- Encloses a micro servo's gears, holds the upper axle ends and mounts the servo.
- Datum: middle of the rim on the gear deck, z up.
- Frame: 23 × 13 mm cut-out, face at z = 0.7, M2 screws at x = ±13.9; 35 mm at most between ends.
- Deck lips: outer faces at x = ±10.18, 6.16 wide, 0.8 high.
- x = -5.5: bearing 8 × 2 mm from z = 8.7, 100 N; a 5 mm shaft leaves upward; 8.8 mm wheel up to z = 7.7, and a 9.1 mm wheel below z = 2.6.
- x = 0: 1.2 mm pin to z = 10.5, 60 N; wheels up to 9.3 mm, below z = 4.6; 3.3 mm pinion to z = 7.7.
- The output wheel's lug, radius 4.75, z = 3.0 to 8.5, 32° wide, must stop 90° each side of -x under 81 N.
- Four 1.2 mm screws from below at x = ±9.75, y = ±4.55, tips at z = 3.6.
- Label 6.4 × 9.8 mm on top.
- -10 to 50 °C; 50,000 yearly.

Ears, gear room, bearing seat and end stops come from one injection mould, parted under the ears. PC is chosen for the hot pin socket: 60 N on 1.2 × 2.6 mm is 19 MPa on average, and more at the mouth.

Walls of 1.0 mm leave 9.9 mm inside for the 9.3 mm wheel. The ears are 2.0 mm thick and span 31.4 mm. A turret of 5.6 mm radius surrounds the bearing, joined to a smaller boss over the pin.

The bearing is pressed 0.04 mm tight. The pin's socket is moulded small, then reamed in a jig centred in the bearing's seat, so the two axes keep their distance.

The lug runs in a track of 4.9 mm radius. Blocks under the roof carry the track's ends down to z = 3.0, so the lug bears over its whole height. The screws form their threads in corner bosses, 3.6 mm deep. A 0.1 mm recess protects the label's edge.

The part in CadQuery (millimetres):

```python
"""Gear cover. Origin: the middle of the rim that seats on the deck. stock: left on the diameter of the pin's socket, for the reamer."""

import math
import cadquery as cq

LENGTH, HEIGHT = 22.4, 22.8
CAP_H, CASE_H, DECK_T = 3.0, 11.5, 1.1
DECK_Z = CAP_H + CASE_H
COVER_Z = DECK_Z + DECK_T
COVER_W = 11.9
WALL = 1.0
DRAFT = 0.5
EDGE_R = 0.15
INNER_R = 0.25
PLAY, END_PLAY, LEAD_IN = 0.05, 0.1, 0.2  # PLAY: a side, round the bearing as it enters the mouth of its seat
PIN_GRIP = 0.008
BEARING_GRIP = 0.04
CENTRES = 5.5
OUTPUT_X = -CENTRES
STOP_ANGLE = 90
SCREW_X = 9.75
SCREW_Y = 4.55
SCREW_D = 1.2
SCREW_PITCH = 0.3
SCREW_CLEAR, SCREW_PILOT, SCREW_BOSS_R = 1.35, 0.85 * SCREW_D, 1.45
CORNERS = [(x * SCREW_X, y * SCREW_Y) for x, y in ((1, 1), (-1, 1), (-1, -1), (1, -1))]
SHIFT = 0.42
MESH_4 = (0.25, 10, 34, SHIFT, -SHIFT, 0.02)
SECOND_Z = 17.0
SECOND_FACE = 1.2
OUTPUT_Z, OUTPUT_FACE = 20.5, 2.8
PIN_D, PIN_L, PIN_Z = 1.2, 13, 13.1  # pressed into a blind socket at each end
BEARING_D = 8
BEARING_W = 2
BEARING_Z = 24.3
BEARING_RELIEF_D = 6.6
LUG_R = 4.75
LUG_HALF_ANGLE = 1.5 * 360 / MESH_4[2]
LUG_FOOT_Z = SECOND_Z + SECOND_FACE + 4 * END_PLAY  # it goes on under the wheel, to just above the second gear
TRACK_R, WHEEL_ROOM_R = 4.9, 4.52  # where each begins; both narrow upward by the draft
STOP_X, STOP_L, STOP_W = -4.0, 1.6, 0.9  # a block under the roof at each end of the track, so that the lug bears over its whole height
EAR_Z, EAR_T, EAR_SPAN, COVER_R = 16.3, 2.0, 31.4, 0.25
MOUNT_PITCH, MOUNT_D, MOUNT_SLOT = 27.8, 2.1, 1.1
MARK_PITCH_X, MARK_PITCH_Y, MARK_D, MARK_DEPTH, EAR_RECESS = 26.8, 7.2, 2.4, 0.1, 0.8
TURRET_R, TURRET_Z, TURRET_CHAMFER = 5.6, 27.1, 0.3
BOSS_X, BOSS_R, WAIST_R = 0.2, 2.8, 0.4
RING_R, RING_H, SHAFT_HOLE = 3.9, 0.3, 5.3
DIMPLE_D, DIMPLE_DEPTH, PIP_D, PIP_H = 2.2, 0.3, 0.7, 0.2  # the pin gate leaves its pip in the dimple
LABEL_X, LABEL_L, LABEL_W, LABEL_R, LABEL_T, LABEL_MARGIN = 7.1, 6.4, 9.8, 0.8, 0.1, 0.3
ROOF_T, CEILING_Z, PINION_ROOM_R = 1.3, OUTPUT_Z + OUTPUT_FACE + 2 * END_PLAY, 1.85


def polar(radius, degrees):
    return radius * math.cos(math.radians(degrees)), radius * math.sin(math.radians(degrees))


def level(z, x=0):
    return cq.Workplane("XY", origin=(x, 0, z))


def underside(x, y, z):
    """A place from which a hole goes upward."""
    return cq.Workplane(cq.Plane((x, y, z), (1, 0, 0), (0, 0, -1)))


def rounded(length, width, radius):
    return cq.Sketch().rect(length, width).vertices().fillet(radius)


def sector(radius, half_angle):
    """A slice of a disc about -X."""
    start, middle, end = [polar(radius, 180 + side * half_angle) for side in (-1, 0, 1)]
    return level(0, OUTPUT_X).moveTo(*start).threePointArc(middle, end).lineTo(0, 0).close()


def turret_plan(z, large_r, small_x, small_r, waist_r=0):
    """The round over the output gear, joined to the smaller one over the gear pin."""
    # The centre of the waist's arc, from the centre of the large round
    reach = small_x - OUTPUT_X
    along = (reach**2 + (large_r + waist_r) ** 2 - (small_r + waist_r) ** 2) / (2 * reach)
    across = math.sqrt((large_r + waist_r) ** 2 - along**2)
    # Where the two rounds end
    large_part, small_part = large_r / (large_r + waist_r), small_r / (small_r + waist_r)
    x1, y1 = OUTPUT_X + along * large_part, across * large_part
    x2, y2 = small_x + (along - reach) * small_part, across * small_part

    outline = level(z).moveTo(x1, y1).threePointArc((OUTPUT_X - large_r, 0), (x1, -y1))
    if waist_r:
        outline = outline.tangentArcPoint((x2, -y2), relative=False)
    outline = outline.threePointArc((small_x + small_r, 0), (x2, y2))
    if waist_r:
        outline = outline.tangentArcPoint((x1, y1), relative=False)
    return outline.close()


def gear_room():
    """The hollow of the cover's box, with a boss in each corner."""
    x, y = LENGTH / 2 - WALL, COVER_W / 2 - WALL
    boss_x, boss_y = SCREW_X - SCREW_BOSS_R, SCREW_Y - SCREW_BOSS_R
    room = (
        level(0)
        .moveTo(x, -boss_y)
        .lineTo(x, boss_y)
        .lineTo(SCREW_X, boss_y)
        .tangentArcPoint((boss_x, SCREW_Y), relative=False)
        .lineTo(boss_x, y)
        .lineTo(-boss_x, y)
        .lineTo(-boss_x, SCREW_Y)
        .tangentArcPoint((-SCREW_X, boss_y), relative=False)
        .lineTo(-x, boss_y)
        .lineTo(-x, -boss_y)
        .lineTo(-SCREW_X, -boss_y)
        .tangentArcPoint((-boss_x, -SCREW_Y), relative=False)
        .lineTo(-boss_x, -y)
        .lineTo(boss_x, -y)
        .lineTo(boss_x, -SCREW_Y)
        .tangentArcPoint((SCREW_X, -boss_y), relative=False)
        .close()
        .extrude(HEIGHT - ROOF_T - COVER_Z, taper=DRAFT)
    )

    def upright_along_walls(e):
        c = e.Center()
        return abs(e.tangentAt(0.5).z) > 0.5 and (abs(c.x) > SCREW_X + INNER_R or abs(c.y) > SCREW_Y + INNER_R)

    return room.edges().filter(upright_along_walls).add(room.edges(">Z")).fillet(INNER_R)


stock = 0.0

ear, top, turret, ceiling, foot, seat = (z - COVER_Z for z in (EAR_Z, HEIGHT, TURRET_Z, CEILING_Z, LUG_FOOT_Z, BEARING_Z))
roof, seat_top, ring_top = top - ROOF_T, seat + BEARING_W, turret + RING_H
slope = math.tan(math.radians(DRAFT))

# Ears with their keyholes, round marks above and recesses below
cover = (
    level(ear)
    .placeSketch(rounded(EAR_SPAN, COVER_W, COVER_R))
    .extrude(EAR_T, taper=DRAFT)
    .cut(level(ear).rarray(MOUNT_PITCH, 1, 2, 1).circle(MOUNT_D / 2).extrude(EAR_T, taper=-DRAFT))
    .cut(level(ear).rarray(EAR_SPAN, 1, 2, 1).rect(EAR_SPAN - MOUNT_PITCH, MOUNT_SLOT).extrude(EAR_T))
    .cut(level(ear).rarray(MARK_PITCH_X, MARK_PITCH_Y, 2, 2).circle(MARK_D / 2).extrude(EAR_RECESS))
    .cut(level(ear + EAR_T).rarray(MARK_PITCH_X, MARK_PITCH_Y, 2, 2).circle(MARK_D / 2).extrude(-MARK_DEPTH))
)

# Box
plan = rounded(LENGTH, COVER_W, COVER_R)
cover = (
    cover.union(level(ear).placeSketch(plan).extrude(top - ear, taper=DRAFT))
    .union(level(0).placeSketch(plan).extrude(ear))
    .faces(">Z")
    .edges()
    .fillet(EDGE_R)
)

# Turret with the boss over the gear pin, raised ring, dimple with its pip and label recess
cover = (
    cover.union(
        turret_plan(roof, TURRET_R, BOSS_X, BOSS_R, WAIST_R)
        .extrude(turret - roof, taper=DRAFT)
        .faces(">Z")
        .edges()
        .chamfer(TURRET_CHAMFER)
    )
    .union(cq.Workplane(obj=cq.Solid.makeCone(RING_R, RING_R - RING_H, RING_H, cq.Vector(OUTPUT_X, 0, turret))))
    .cut(level(turret).circle(DIMPLE_D / 2).extrude(-DIMPLE_DEPTH))
    .union(level(turret - DIMPLE_DEPTH).circle(PIP_D / 2).extrude(PIP_H))
    .cut(
        level(top, LABEL_X)
        .placeSketch(rounded(LABEL_L + 2 * LABEL_MARGIN, LABEL_W + 2 * LABEL_MARGIN, LABEL_R + LABEL_MARGIN))
        .extrude(-LABEL_T)
    )
)

# Room for the gears, the two stop blocks and the lug's track
track_half_angle = STOP_ANGLE + LUG_HALF_ANGLE + math.degrees(seat * slope / LUG_R)
cover = (
    cover.cut(gear_room())
    .union(
        level(foot, STOP_X)
        .rarray(1, COVER_W - 2 * WALL - STOP_W, 1, 2)
        .rect(STOP_L, STOP_W)
        .extrude(roof - foot)
    )
    .cut(turret_plan(foot, WHEEL_ROOM_R, 0, PINION_ROOM_R).extrude(ceiling - foot, taper=DRAFT))
    .cut(sector(TRACK_R, track_half_angle).extrude(seat, taper=DRAFT))
)

# Bearing seat, pin socket and screw pilots
seat_r, mouth_r, relief_r = (BEARING_D - BEARING_GRIP) / 2, BEARING_D / 2 + PLAY, BEARING_RELIEF_D / 2
bearing_seat = (
    cq.Workplane("XZ", origin=(OUTPUT_X, 0, 0))
    .polyline([
        (0, ceiling), (mouth_r, ceiling), (mouth_r, seat), (seat_r, seat + LEAD_IN), (seat_r, seat_top), (relief_r, seat_top),
        (relief_r, seat_top + END_PLAY), (SHAFT_HOLE / 2, seat_top + END_PLAY), (SHAFT_HOLE / 2, ring_top), (0, ring_top),
    ])
    .close()
    .revolve(360, (0, 0, 0), (0, 1, 0))
)
pilot = cq.Solid.makeCone((SCREW_PILOT + roof * slope) / 2, (SCREW_PILOT - roof * slope) / 2, roof)
lead = cq.Solid.makeCone(SCREW_CLEAR / 2, SCREW_PILOT / 2, SCREW_PITCH)
cover = (
    cover.cut(bearing_seat)
    .copyWorkplane(underside(0, 0, ceiling))
    .cskHole(PIN_D - PIN_GRIP - stock, PIN_D + LEAD_IN, 90, PIN_Z + PIN_L + 2 * END_PLAY - CEILING_Z)
    .cut(level(0).pushPoints(CORNERS).eachpoint(lambda loc: pilot.moved(loc)))
    .cut(level(0).pushPoints(CORNERS).eachpoint(lambda loc: lead.moved(loc)))
)

result = cover
```
